Under the 3 mm deck of a mobile robot's cabinet, this part carries a robot arm whose moment peaks at 430 N m and passes it to the frame. From the arm's axis, x forward and y left, four 40 mm square pillars stand below at (-96, 10), (-96, 370), (-6, -78) and (-6, 458) mm, and two 40 mm rails meet its front edge at x = 109, y = -78 and 458. The arm has four M8 screws on a 170 mm circle, at 0, 90, 180 and 270°, reaching 16 mm below the deck, and two 8 mm dowels at 120 and 300° reaching 11 mm; its cable drops through an 80 mm centre hole, and a 96 mm grommet sits at (-11, 190). The cabinet is dry inside, its walls stand at x = -144, y = -133 and y = 513 with the rear corners cut at 45°, 103 mm along each wall, and 150 are built a year.

A single flat plate spans all four pillars and both rails, so the arm's moment goes straight into the frame. S235 is laser cut to outline and welds to the steel tubes.

The plate is 16 mm thick, so the M8 screws engage over their full 16 mm. The weakest section through the arm's axis runs from front to back. Beside the centre hole and two threads, 135 mm of metal is left there, and if it took the whole moment it would see 430,000 / 5,760 = 75 MPa.

The outline is 588 mm wide in front and narrows to 420 mm behind, following the cut corners and leaving a margin round each pillar for the weld. The grommet's hole is 100 mm, for 2 mm of clearance all round. There is a further 110 mm opening on the left.

The threads and dowel holes are drilled after welding, so that distortion doesn't move them.

CAD program (CadQuery, mm):

```python
"""Arm plate. The origin is the cabinet's centre, with the arm's axis at (-329, -190); z = 0 is the plate's underside."""

import cadquery as cq

GROMMET_X, GROMMET_Y, GROMMET_HOLE = -340, 0, 96
ARM_PLATE_T = 16
TUBE = 40
POST_X, POST_Y, PILLAR_X, PILLAR_Y, ARM_PLATE_X = 335, 268, -425, 180, -220
ARM_X = -329
ARM_Y = -190
FOOT_PCD = 170


def make_arm_plate():
    t, x0, half = ARM_PLATE_T, PILLAR_X - TUBE / 2 - 6, POST_Y + TUBE / 2 + 6
    side = [(x0, PILLAR_Y + TUBE / 2 + 10), (-POST_X - TUBE / 2 - 10, half), (ARM_PLATE_X, half)]
    return (
        cq.Workplane("XY")
        .polyline(side + [(x, -y) for x, y in side[::-1]])
        .close()
        .extrude(t)
        .edges("|Z and (not >X)")
        .fillet(10)
        .edges("|Z and >X")
        .fillet(5)
        .faces(">Z")
        .workplane(origin=(ARM_X, ARM_Y, t))
        .hole(80)
        .polarArray(FOOT_PCD / 2, 0, 360, 4)
        .hole(8)
        .polarArray(FOOT_PCD / 2, 120, 360, 2)
        .hole(8)
        .faces(">Z")
        .workplane(origin=(0, 0, t))
        .pushPoints([(GROMMET_X, GROMMET_Y)])
        .hole(GROMMET_HOLE + 4)
        .pushPoints([(ARM_X, -ARM_Y - 20)])
        .hole(110)
    )


result = make_arm_plate()
```
